Design the cover that closes a micro servo's gear room from z = 14.7 to 24, on a 23 x 11.5 mm case, and hangs the servo on two M2 screws at 27.6 mm pitch. From the case centre, the output axis is at x = 5.75. Its 4 mm shaft passes out through a bearing, 7 mm outside and 2 wide, at z = 21.2, and its wheel reaches radius 4.64 up to z = 20.4. A lug on that wheel (radius 3.65 to 4.64, 12 degrees to each side of +x, top at z = 21.6) must be stopped 95 degrees each way at 0.333 N m. Two fixed pins locate the cover: 1.2 mm at (-0.25, 0), ending at z = 23.7, and 0.8 mm at (-4.93, 2.70), ending at 19.3. Gears of radius 4.8 turn about the output and the larger pin below z = 18.1; the pins' gears must be held down at z = 20.7 and 16.55. At stall the gears push bearing and larger pin sideways with about 50 N each. Case screws of 1.2 mm come up at (±10.2, ±4.45) to z = 19.1. Yearly need: 200,000.

Two axes must be held true in a thin shell. PBT-GF30, injection moulded, gives stiffness and does not swell. Walls are 0.8 mm, which leaves the 4.8 mm gears about 0.12 mm at the sides.

Above a shoulder at z = 20.4 only a two-lobed tower rises, round the output and the larger pin. That pin's seat is reamed to 1.22 mm. The smaller pin enters a 0.82 mm slot pointing at the larger one, so the two locate the cover without fighting over their spacing. The larger seat ends 0.1 mm under the tower's top; a small knob closes it with solid plastic.

The bearing pocket is 6.99 mm, a push fit. Round it runs a track with ends at 107 degrees; less the lug's 12, that stops the output at 95. Contact there is 80 N on 0.99 x 0.9 mm, 90 MPa. The ears are 1.6 mm thick, and the mould parts at their underside. Their holes are 2.4 mm, which gives an M2 screw 0.2 mm of play all round. Holes of 2.0 mm would leave it none: a hole moulded 0.1 mm small, or a pitch 0.1 mm off, would keep the screws out. About 0.85 mm of plastic remains at the ear's end.

The model, in CadQuery:

```python
"""Top cover."""

import math
import cadquery as cq

CASE_L, CASE_W, CASE_H = 23.0, 11.5, 24.0
CORNER_R, EDGE_R = 0.8, 0.25
WALL, FLOOR = 0.8, 0.8  # thin, so that the wheels clear the sides
ROOM_L, ROOM_W, ROOM_R, ROOT_R = CASE_L - 2 * WALL, CASE_W - 2 * WALL, 0.4, 0.25
DRAFT = 0.5
TOP_DRAFT = 1.0
DECK_Z = 14.7
SHOULDER_Z = 20.4
CEILING_Z = SHOULDER_Z - FLOOR
LEAD_IN = 0.2
TAB_SPAN, TAB_T, TAB_R = 31.7, 1.6, 1.5
TAB_PITCH, TAB_HOLE = 27.6, 2.4  # clears an M2 screw, with play for the pitch
OUTPUT_X, CENTRES = 5.75, 6.0
PIN_X = OUTPUT_X - CENTRES
BIG_LOBE_R, SMALL_LOBE_R, LOBE_WALL, WAIST_R = 5.6, 3.3, 0.8, 0.6
COLLAR_D, COLLAR_TOP_D, COLLAR_H = 5.6, 4.7, 0.5
KNOB_D, KNOB_TOP_D, KNOB_H = 2.1, 1.8, 1.2
SCREW_X, SCREW_Y = 10.2, 4.45
SCREW_HOLE = 1.35
SCREW_PILOT = 1.05
PILOT_POST_R = 1.25
SCREW_PLACES = [(sx * SCREW_X, sy * SCREW_Y) for sx in (-1, 1) for sy in (-1, 1)]
DECK_T = 0.9
PAD_H = 0.1
UNDER_DECK_Z = DECK_Z - DECK_T
MOTOR_X = -6.0
MOTOR_SHAFT_L = 2.75
BEARING_BORE, BEARING_D, BEARING_W = 4.0, 7.0, 2.0  # MR74
BEARING_Z = CASE_H - LOBE_WALL - BEARING_W
MAIN_PIN_D, MAIN_PIN_L, MAIN_PIN_Z = 1.2, 11.0, 12.7
SHORT_PIN_D, SHORT_PIN_L = 0.8, 5.5
BEARING_PRESS = 0.01
COVER_PIN_PLAY = 0.02
POCKET_D = BEARING_D - BEARING_PRESS
COVER_SEAT_D, PIN_SLOT_W = MAIN_PIN_D + COVER_PIN_PLAY, SHORT_PIN_D + COVER_PIN_PLAY
PIN_BOSS_D, BOSS_RIB_W, PIN_END_GAP, PIN_SLOT_ROOM = 2.6, 2.1, 0.2, 0.2


def stage(module, pinion, wheel):
    """Pitch radii of a pinion and the wheel that it drives."""
    return module * pinion / 2, module * wheel / 2


MOTOR_PINION_R, WHEEL_1_R = stage(0.2, 10, 19)
PINION_1_R, WHEEL_2_R = stage(0.2, 9, 45)
FACE_2 = 0.6
FACE_3 = 0.9
FACE_4 = 1.2
OUTPUT_FACE = 2.0
WHEEL_GAP = 0.3
GEAR_END_PLAY = 0.15
END_PLAY = 0.1
GEAR_2_Z = DECK_Z + PAD_H
GEAR_3_Z = GEAR_2_Z + FACE_2 + WHEEL_GAP
GEAR_4_Z = GEAR_3_Z + FACE_3 + WHEEL_GAP
OUTPUT_Z = GEAR_4_Z + FACE_4 + WHEEL_GAP
GEAR_1_TOP_Z = UNDER_DECK_Z + MOTOR_SHAFT_L - GEAR_END_PLAY
NECK_D = BEARING_BORE
GEAR_4_H = OUTPUT_Z + OUTPUT_FACE + GEAR_END_PLAY - GEAR_4_Z
TRAVEL, OVERTRAVEL = 90, 5
LUG_H = 1.2
LUG_ANGLE = 12
STOP_ANGLE = TRAVEL + OVERTRAVEL + LUG_ANGLE
ROOF_Z = GEAR_4_Z + GEAR_4_H + GEAR_END_PLAY
TRACK_Z = OUTPUT_Z + OUTPUT_FACE + LUG_H + WHEEL_GAP


def short_pin_place():
    """The short pin stands one centre distance from the motor and one from the main pin."""
    to_motor, to_pin = MOTOR_PINION_R + WHEEL_1_R, PINION_1_R + WHEEL_2_R
    base = PIN_X - MOTOR_X
    along = (base**2 + to_motor**2 - to_pin**2) / (2 * base)
    return MOTOR_X + along, math.sqrt(to_motor**2 - along**2)


OUTPUT_AT = (OUTPUT_X, 0)
PIN_AT = (PIN_X, 0)
SHORT_PIN_AT = short_pin_place()


def level(z):
    return cq.Workplane("XY", origin=(0, 0, z))


def heading(start, end):
    return math.degrees(math.atan2(end[1] - start[1], end[0] - start[0]))


def cylinder(place, z, radius, height):
    return level(z).center(*place).circle(radius).extrude(height)


def cone(place, z, bottom_r, top_r, height):
    return cq.Workplane(obj=cq.Solid.makeCone(bottom_r, top_r, height, cq.Vector(*place, z)))


def rounded_rect(length, width, radius):
    return cq.Sketch().rect(length, width).vertices().fillet(radius)


def sector(z, inner_r, outer_r, half_angle, height):
    """Part of a ring round the output shaft, to both sides of +x."""
    c, s = math.cos(math.radians(half_angle)), math.sin(math.radians(half_angle))
    return (
        level(z)
        .center(*OUTPUT_AT)
        .moveTo(outer_r * c, -outer_r * s)
        .threePointArc((outer_r, 0), (outer_r * c, outer_r * s))
        .lineTo(inner_r * c, inner_r * s)
        .threePointArc((inner_r, 0), (inner_r * c, -inner_r * s))
        .close()
        .extrude(height)
    )


def posts(z, height, radius):
    """Posts that fill the case's corners, hanging from z and drafted."""
    size = 6
    pitch_x, pitch_y = (2 * (reach - radius) + size for reach in (SCREW_X, SCREW_Y))
    outlines = (
        cq.Sketch()
        .rarray(pitch_x, pitch_y, 2, 2)
        .rect(size, size)
        .reset()
        .vertices()
        .fillet(radius)
    )
    return level(z).placeSketch(outlines).extrude(height, taper=DRAFT).mirror("XY", (0, 0, z))


def lobes(z, big_r, small_r):
    """Outline of the tower's two lobes."""
    waist_x = OUTPUT_X - math.sqrt(big_r**2 - small_r**2)
    return (
        level(z)
        .moveTo(PIN_X, small_r)
        .threePointArc((PIN_X - small_r, 0), (PIN_X, -small_r))
        .lineTo(waist_x, -small_r)
        .threePointArc((OUTPUT_X + big_r, 0), (waist_x, small_r))
        .close()
    )


def top_cover_room():
    """The hollow of the top cover: gear room, tower, stops, bearing pocket and pin seats"""
    depth = CEILING_Z - DECK_Z
    boss_z, wheel_4_top = GEAR_1_TOP_Z + GEAR_END_PLAY, GEAR_4_Z + FACE_4 + WHEEL_GAP
    room = (
        level(DECK_Z)
        .placeSketch(rounded_rect(ROOM_L, ROOM_W, ROOM_R))
        .extrude(depth, taper=DRAFT)
        .cut(posts(CEILING_Z, depth, PILOT_POST_R))
        .faces(">Z")
        .edges()
        .fillet(ROOT_R)
    )

    # Boss of the short pin: cut back to a half round where the fourth wheel passes
    boss_r, boss_h = PIN_BOSS_D / 2 - END_PLAY, CEILING_Z - boss_z
    boss_end_r = boss_r - boss_h * math.tan(math.radians(DRAFT))
    room = room.cut(cone(SHORT_PIN_AT, boss_z, boss_end_r, boss_r, boss_h))
    passage_h = wheel_4_top - GEAR_1_TOP_Z
    room = room.union(
        cylinder(PIN_AT, GEAR_1_TOP_Z, math.dist(PIN_AT, SHORT_PIN_AT), passage_h)
        .intersect(cylinder(SHORT_PIN_AT, GEAR_1_TOP_Z, PIN_BOSS_D / 2, passage_h))
    )

    # Its seat is a slot that points at the main pin: the two pins alone locate the cover
    room = room.union(
        level(GEAR_1_TOP_Z)
        .center(*SHORT_PIN_AT)
        .slot2D(PIN_SLOT_ROOM + PIN_SLOT_W, PIN_SLOT_W, heading(SHORT_PIN_AT, PIN_AT))
        .extrude(UNDER_DECK_Z + SHORT_PIN_L + PIN_END_GAP - GEAR_1_TOP_Z)
    )
    room = room.union(
        cone(SHORT_PIN_AT, boss_z, SHORT_PIN_D / 2 + LEAD_IN, SHORT_PIN_D / 2 - LEAD_IN / 2, 3 * LEAD_IN)
    )

    # The two lobes, round the output wheel and its pinion; they run down through the ceiling's fillet
    room = room.union(
        lobes(CEILING_Z - ROOT_R, BIG_LOBE_R - LOBE_WALL, SMALL_LOBE_R - LOBE_WALL)
        .extrude(ROOF_Z - CEILING_Z + ROOT_R)
        .edges("|Z")
        .edges(">X")
        .fillet(WAIST_R)
    )

    # Track of the lug; its two ends are the stops
    room = room.union(sector(ROOF_Z, COLLAR_D / 2, BIG_LOBE_R - LOBE_WALL, STOP_ANGLE, TRACK_Z - ROOF_Z))

    # Coring round the main pin's boss, which holds the fourth gear down, and which a rib ties to the bearing's boss
    coring_h, coring_w = CASE_H - LOBE_WALL - ROOF_Z, 2 * (SMALL_LOBE_R - LOBE_WALL)
    middle_x = (PIN_X + OUTPUT_X) / 2
    room = room.union(
        level(ROOF_Z)
        .center(middle_x, 0)
        .slot2D(CENTRES + coring_w, coring_w)
        .extrude(coring_h)
        .cut(cylinder(OUTPUT_AT, ROOF_Z, BEARING_D / 2 + LOBE_WALL, coring_h))
        .cut(cylinder(PIN_AT, ROOF_Z, PIN_BOSS_D / 2, coring_h))
        .cut(level(ROOF_Z).center(middle_x, 0).rect(CENTRES, BOSS_RIB_W).extrude(coring_h))
        .edges("|Z")
        .edges(">X")
        .fillet(ROOT_R)
    )
    room = room.union(
        cylinder(PIN_AT, ROOF_Z, COVER_SEAT_D / 2, MAIN_PIN_Z + MAIN_PIN_L + PIN_END_GAP - ROOF_Z)
    )
    room = room.union(cone(PIN_AT, ROOF_Z, MAIN_PIN_D / 2 + LEAD_IN, MAIN_PIN_D / 2, LEAD_IN))

    # Pocket for the MR74 bearing, with a lead-in at the roof and at the track, and relieved over the inner ring
    pocket_r = POCKET_D / 2
    room = (
        room.union(cylinder(OUTPUT_AT, ROOF_Z, pocket_r, BEARING_Z + BEARING_W - ROOF_Z))
        .union(cylinder(OUTPUT_AT, ROOF_Z, COLLAR_D / 2, BEARING_Z + BEARING_W + END_PLAY - ROOF_Z))
        .union(cone(OUTPUT_AT, ROOF_Z, pocket_r + END_PLAY, pocket_r, 1.5 * LEAD_IN))
    )
    mouth = cone(OUTPUT_AT, TRACK_Z, pocket_r + END_PLAY, pocket_r, LEAD_IN).intersect(
        sector(TRACK_Z, COLLAR_D / 2, BIG_LOBE_R, STOP_ANGLE, LEAD_IN)
    )
    room = room.union(mouth)

    # Pilot holes of the case screws
    for place in SCREW_PLACES:
        room = room.union(cylinder(place, DECK_Z, SCREW_PILOT / 2, depth))
        room = room.union(cone(place, DECK_Z, SCREW_HOLE / 2, SCREW_PILOT / 2, LEAD_IN))
    return room


cover = (
    level(DECK_Z)
    .placeSketch(rounded_rect(CASE_L, CASE_W, CORNER_R))
    .extrude(SHOULDER_Z - DECK_Z, taper=TOP_DRAFT)
    .faces(">Z")
    .edges()
    .fillet(EDGE_R)
)

# Mounting tabs
tabs = (
    level(DECK_Z)
    .placeSketch(rounded_rect(TAB_SPAN, CASE_W, TAB_R))
    .extrude(TAB_T, taper=TOP_DRAFT)
    .faces(">Z")
    .edges()
    .fillet(EDGE_R * 0.6)
    .faces(">Z")
    .workplane(origin=(0, 0, 0))
    .rarray(TAB_PITCH, 1, 2, 1)
    .hole(TAB_HOLE)
)

# Two-lobed gear tower
tower = (
    lobes(CEILING_Z, BIG_LOBE_R, SMALL_LOBE_R)
    .extrude(CASE_H - CEILING_Z, taper=TOP_DRAFT)
    .faces(">Z")
    .edges()
    .fillet(EDGE_R)
)

# Knob over the main pin, collar round the shaft
knob = cone(PIN_AT, CASE_H, KNOB_D / 2, KNOB_TOP_D / 2, KNOB_H).faces(">Z").edges().fillet(EDGE_R)
collar = cone(OUTPUT_AT, CASE_H, COLLAR_D / 2, COLLAR_TOP_D / 2, COLLAR_H)
neck = cylinder(OUTPUT_AT, CASE_H - 2 * COLLAR_H, NECK_D / 2 + END_PLAY, 4 * COLLAR_H)

cover = cover.union(tabs).union(tower).union(knob).union(collar).cut(neck).cut(top_cover_room())

result = cover
```
